Please design the gear that drives a robot carriage along a fixed rack. The carriage must move 250 mm for each turn of the shaft. Heights are measured down from the shoulder of the reducer's shaft.

- Shaft: 32 mm, ending 51 mm down, with an M12 thread in its end and a 10 × 8 key from 6 to 46 mm, standing 3 mm proud.
- Rack: hardened, right-hand helical, module 3, 10 mm from tooth to tooth, 24 to 53 mm down.
- The rack's sheet cover ends 32.8 mm from the shaft's axis, 15 to 17 mm down.

Torque is 44 N·m in steady work and 132 N·m at peak, in both directions, all day. A felt wheel oils the rack. One goes into each of 50 tracks a year.

At 10 mm a tooth, 250 mm a turn means 25 teeth, left-hand to match the rack. The pitch radius is 250 / 2π = 39.8 mm, so the peak tooth force is 132 / 0.0398 = 3.3 kN. Over the rack's 29 mm, with a form factor of 0.34, the teeth see 3,300 / (29 × 3 × 0.34) = 112 MPa in bending.

Wear matters more in all-day running against a hard rack, so the steel is 42CrMo4 with induction-hardened teeth. They are 31 mm wide and overlap the rack by 1 mm on each side.

A 54 mm hub reaches up to the shoulder. It passes the sheet cover with about 6 mm to spare and is smaller than the tooth root, so the hob runs out freely. The whole gear is 54 mm long, 3 mm more than the shaft, so an end washer clamps it to the shoulder. The keyway is broached, and the bore is ground after hardening.

The part in FreeCAD (millimetres):

```python
"""Pinion. z = 0 is its lower end and z points up; the shaft's shoulder is at z = 54."""

import math
import FreeCAD as App
import Part
from FreeCAD import Vector

GEAR_M, TOOTH_PITCH, PRESSURE_ANGLE, BACKLASH = 3, 10, 20, 0.3  # the most backlash allowed, the teeth are hobbed to half of it
HELIX = math.degrees(math.acos(math.pi * GEAR_M / TOOTH_PITCH))
PINION_TEETH = 25
PINION_W = 31
PINION_L = 54
PINION_HUB_D = 54
SHAFT_D = 32
KEY = (10, 8, 40)
KEYWAY_TO = 19.3


def turned(*profile):
    """A body of revolution about z from (radius, z) corners."""
    points = [Vector(x, 0, z) for x, z in profile]
    face = Part.Face(Part.makePolygon(points + points[:1]))
    return face.revolve(Vector(0, 0, 0), Vector(0, 0, 1), 360)


def helical_wheel(teeth, width):
    """Left-hand involute wheel from z = 0; at half its width a tooth points along +x."""
    r = teeth * TOOTH_PITCH / (2 * math.pi)
    pressure = math.atan(math.tan(math.radians(PRESSURE_ANGLE)) / math.cos(math.radians(HELIX)))
    base, root, tip = r * math.cos(pressure), r - 1.25 * GEAR_M, r + GEAR_M
    twist = width * math.tan(math.radians(HELIX)) / r

    def point(radius, tooth, side):
        roll = math.acos(min(base / radius, 1))
        half = (TOOTH_PITCH / 2 - BACKLASH) / (2 * r) + math.tan(pressure) - pressure - math.tan(roll) + roll
        angle = twist / 2 + 2 * math.pi * tooth / teeth + side * half
        return Vector(radius * math.cos(angle), radius * math.sin(angle), 0)

    radii = [base + (tip - base) * (k / 5) ** 1.5 for k in range(6)]
    edges = []
    for k in range(teeth):
        rising, falling = Part.BSplineCurve(), Part.BSplineCurve()
        rising.interpolate([point(radius, k, -1) for radius in radii])
        falling.interpolate([point(radius, k, 1) for radius in reversed(radii)])
        edges += [
            Part.LineSegment(point(root, k, -1), point(base, k, -1)).toShape(),
            rising.toShape(),
            Part.Arc(point(tip, k, -1), point(tip, k, 0), point(tip, k, 1)).toShape(),
            falling.toShape(),
            Part.LineSegment(point(base, k, 1), point(root, k, 1)).toShape(),
            Part.Arc(point(root, k, 1), point(root, k + 0.5, 0), point(root, k + 1, -1)).toShape(),
        ]
    section = Part.Wire(edges)

    # the section goes straight up the axis and turns with a left-hand helix
    axis = Part.Wire([Part.makeLine(Vector(0, 0, 0), Vector(0, 0, width))])
    helix = Part.Wire(Part.makeHelix(2 * math.pi * width / twist, width, 1, 0, True).Edges)
    sweep = Part.BRepOffsetAPI.MakePipeShell(axis)
    sweep.setAuxiliarySpine(helix, True, 0)
    sweep.add(section)
    sweep.build()
    sweep.makeSolid()
    return sweep.shape()


hub_r = PINION_HUB_D / 2
hub = turned((0, PINION_W), (hub_r, PINION_W), (hub_r, PINION_L - 1), (hub_r - 1, PINION_L), (0, PINION_L))
pinion = helical_wheel(PINION_TEETH, PINION_W).fuse(hub)
r = SHAFT_D / 2
pinion = pinion.cut(turned((0, 0), (r + 1, 0), (r, 1), (r, PINION_L - 1), (r + 1, PINION_L), (0, PINION_L)))
pinion = pinion.cut(Part.makeBox(KEYWAY_TO, KEY[0], PINION_L, Vector(0, -KEY[0] / 2, 0)))  # keyway DIN 6885

result = pinion
Part.show(result)
```
